- A reject table's welded stand has four legs of 40 mm square tube. This rail joins a front leg to a rear leg 122 mm below their tops, once at each end of the table.
- The legs' facing sides are 485 mm apart. Measure along the rail from its middle.
- A sheet panel stands on the rail's top, held by M5 screws 175 mm either side of the middle, on the tube's centreline.
- At the infeed end only, a carton sensor's bracket is screwed to the rail's inner side with two M5 screws. It must sit on the conveyor's middle line, 37.5 mm in front of the rail's middle, so the screws lie at 25.5 and 49.5 mm.
- An air pusher kicks the table with 400 N along the rail's direction. Allow all of it in one pair of legs, which a second rail joins 350 mm lower.
- Daily damp wiping.
- The firm builds 200 tables a year, so 400 rails.

Both ends of the table need the same brace, but only one carries a sensor. I make one rail for both: 485 mm of 40 x 40 x 1.5 mm tube in 304 stainless, sawn, drilled, welded between the legs and passivated.

- **Top holes:** two of 7 mm, 175 mm either side of the middle, take blind rivet nuts for the panel. The 1.5 mm wall alone would hold fewer than two turns of an M5 thread.
- **Side holes:** two more of 7 mm, at 25.5 and 49.5 mm from the middle, put the sensor's bracket on the conveyor's middle line. At the other end of the table they stay empty and serve as vents. That costs two drilled holes and saves a second kind of rail.
- **Strength:** the pusher's kick racks the two legs, with 200 N in each. Half the 350 mm between the rails is the lever, so the rail's end takes 35 000 N mm. Over a section modulus of about 2740 mm³ that is 13 N/mm².

CAD program (CadQuery, mm):

```python
"""Table end rail."""

import cadquery as cq

BOTH = (-1, 1)
RIVET_NUT = {5: (7, 10, 1, 5.6, 1.3, 5.5), 8: (11, 16, 1.5, 9, 1.9, 8)}  # hole, head, head height, neck's bore, collar, thread
TUBE, TUBE_WALL, TUBE_R = 40, 1.5, 3
TABLE_D = 565
TABLE_Y0 = -245
TABLE_Y = TABLE_Y0 + TABLE_D / 2
SIDE_PANEL_SCREW = 175
EYE_SCREW_Y = 12

END_MID_TOP, END_MID_SIDE = [(s * SIDE_PANEL_SCREW, 0) for s in BOTH], [(TABLE_Y + s * EYE_SCREW_Y, 0) for s in BOTH]


def make_table_end_rail():
    """At the infeed end its side holes hold the carton sensor on the belt's middle line; at the other end they are vents."""
    length = TABLE_D - 2 * TUBE
    bore = TUBE - 2 * TUBE_WALL
    inside = cq.Workplane("XY").box(length, bore, bore).edges("|X").fillet(TUBE_R - TUBE_WALL)
    return (
        cq.Workplane("XY")
        .box(length, TUBE, TUBE)
        .edges("|X")
        .fillet(TUBE_R)
        .cut(inside)
        .copyWorkplane(cq.Workplane("XY", origin=(0, 0, TUBE / 2)))
        .pushPoints(END_MID_TOP)
        .hole(RIVET_NUT[5][0], TUBE / 2)
        .copyWorkplane(cq.Workplane("XZ", origin=(0, -TUBE / 2, 0)))
        .pushPoints(END_MID_SIDE)
        .hole(RIVET_NUT[5][0], TUBE / 2)
    )


result = make_table_end_rail()
```
